A cold plate's port block needs tying to the brackets beside it. One part number must serve both sides, which mirror each other: 4,000 a year. Sizes for the right side in mm from the plate's centre, x right, y rearward. All supports lie in one plane.

- Bracket, with M3 screws at (37.5, −44.5) and (48.5, 21.5); its front pad begins at x = 32.2.
- Port block wing, with an M3 screw at (27.3, −42.5). Above the wing the block rises at x = 22.8, with a 1.6 root radius, and its front plate fills x up to 27 in front of y = −45.5.
- The cover, 86 x 78 with corner radii of 7, rises through the plane.
- Clear of 8 mm screw flanges at (48.5, ±44.5) and a 3 mm guide pin at (52, 27.5).
- Load: 100 N up or down at the wing, from a hand on a hose.
- Room ends at x = 62.5.

Since every support lies in one plane, a flat part does it, and a flat part can be turned over for the other side. I laser-cut it from 1.5 stainless sheet, then tumble and passivate it.

The wing's screw lies 4.9 from the bracket's pad. There the front strip is 11.3 wide, so 100 N down gives 490 / 4.24 = 116 MPa. Pushed up, the strip leaves the pad's edge and bends at the edge of the bracket screw's 5.7 head, 7.35 from the wing's screw: 735 / 4.24 = 173 MPa. Both are below the yield of 304 at about 205, the second by only 16%.

The inner edge follows the cover with 0.2 of play, and the front strip steps round the block's plate with the same 0.2. It stops at x = 24.4, clear of the block's root radius. The outline passes the front screw flange by 1.5 and ends at y = 32, well short of the rear one.

An open notch 4 wide clears the guide pin, since locating is the bracket's job. The screw holes are 3.4. The side arm has a long recess along the cover, which leaves it 6 wide.

The part in FreeCAD (millimetres):

```python
"""Frame."""

import FreeCAD as App
import Part
from FreeCAD import Vector

COVER_W, COVER_L, COVER_R = 86, 78, 7
M3_CLEAR = 3.4
PLAY = 0.2
BLOCK_W = 54
BLOCK_D = 11.5
BLOCK_T = 5
NECK_X = 22.8
NECK_R = 1.6
FRAME_T, FRAME_X, FRAME_REAR, FRAME_CUT, FRAME_R = 1.5, 55, 32, 3, 0.8
SLOT_X, SLOT_FRONT, SLOT_REAR, SLOT_R, GUIDE_X, GUIDE_Y, GUIDE_W = 49, -28, 12, 1.5, 52, 27.5, 4
MOUNT_X, MOUNT_Y, POST_X, POST_Y, TIE_X, TIE_Y = 48.5, 44.5, 37.5, 21.5, 27.3, -42.5
HALF_W, HALF_L = COVER_W / 2, COVER_L / 2
FACE_Y, NECK_D = -HALF_L - BLOCK_D, BLOCK_D - BLOCK_T
POSTS = [(POST_X, -MOUNT_Y), (MOUNT_X, POST_Y)]


def corner(shape, x, y):
    point = Vector(x, y, FRAME_T / 2)
    return min(shape.Edges, key=lambda e: e.CenterOfMass.distanceToPoint(point))


def rounded_plate(width, length, radius):
    plate = Part.makeBox(width, length, FRAME_T, Vector(-width / 2, -length / 2, 0))
    upright = [e for e in plate.Edges if e.BoundBox.ZLength > FRAME_T / 2]
    return plate.makeFillet(radius, upright)


def pin_slot(width):  # round the host's guide pin of 3
    mouth = Part.makeBox(
        2 * (FRAME_X - GUIDE_X), width, FRAME_T, Vector(GUIDE_X, GUIDE_Y - width / 2, 0)
    )
    return mouth.fuse(Part.makeCylinder(width / 2, FRAME_T, Vector(GUIDE_X, GUIDE_Y, 0)))


rim = rounded_plate(COVER_W + 2 * PLAY, COVER_L + 2 * PLAY, COVER_R + PLAY)
slot = rounded_plate(2 * SLOT_X, SLOT_REAR - SLOT_FRONT, SLOT_R).translated(
    Vector(0, (SLOT_FRONT + SLOT_REAR) / 2, 0)
)

inner, back, flank = NECK_X + NECK_R, -HALF_L - NECK_D + PLAY, BLOCK_W / 2 + PLAY
outline = [
    (inner, back), (flank, back), (flank, FACE_Y), (HALF_W, FACE_Y), (HALF_W, -HALF_L),
    (FRAME_X, -HALF_L), (FRAME_X, FRAME_REAR), (inner, FRAME_REAR),
]
wire = Part.makePolygon([Vector(x, y, 0) for x, y in outline + outline[:1]])
frame = Part.Face(wire).extrude(Vector(0, 0, FRAME_T))
frame = frame.makeChamfer(
    FRAME_CUT, [corner(frame, HALF_W, FACE_Y), corner(frame, FRAME_X, -HALF_L)]
)
frame = frame.makeFillet(
    FRAME_R,
    [
        corner(frame, HALF_W, -HALF_L),
        corner(frame, FRAME_X, FRAME_REAR),
        corner(frame, inner, back),
    ],
)
frame = frame.cut(rim).cut(slot).cut(pin_slot(GUIDE_W))

for x, y in POSTS + [(TIE_X, TIE_Y)]:
    frame = frame.cut(Part.makeCylinder(M3_CLEAR / 2, FRAME_T, Vector(x, y, 0)))

result = frame
Part.show(result)
```
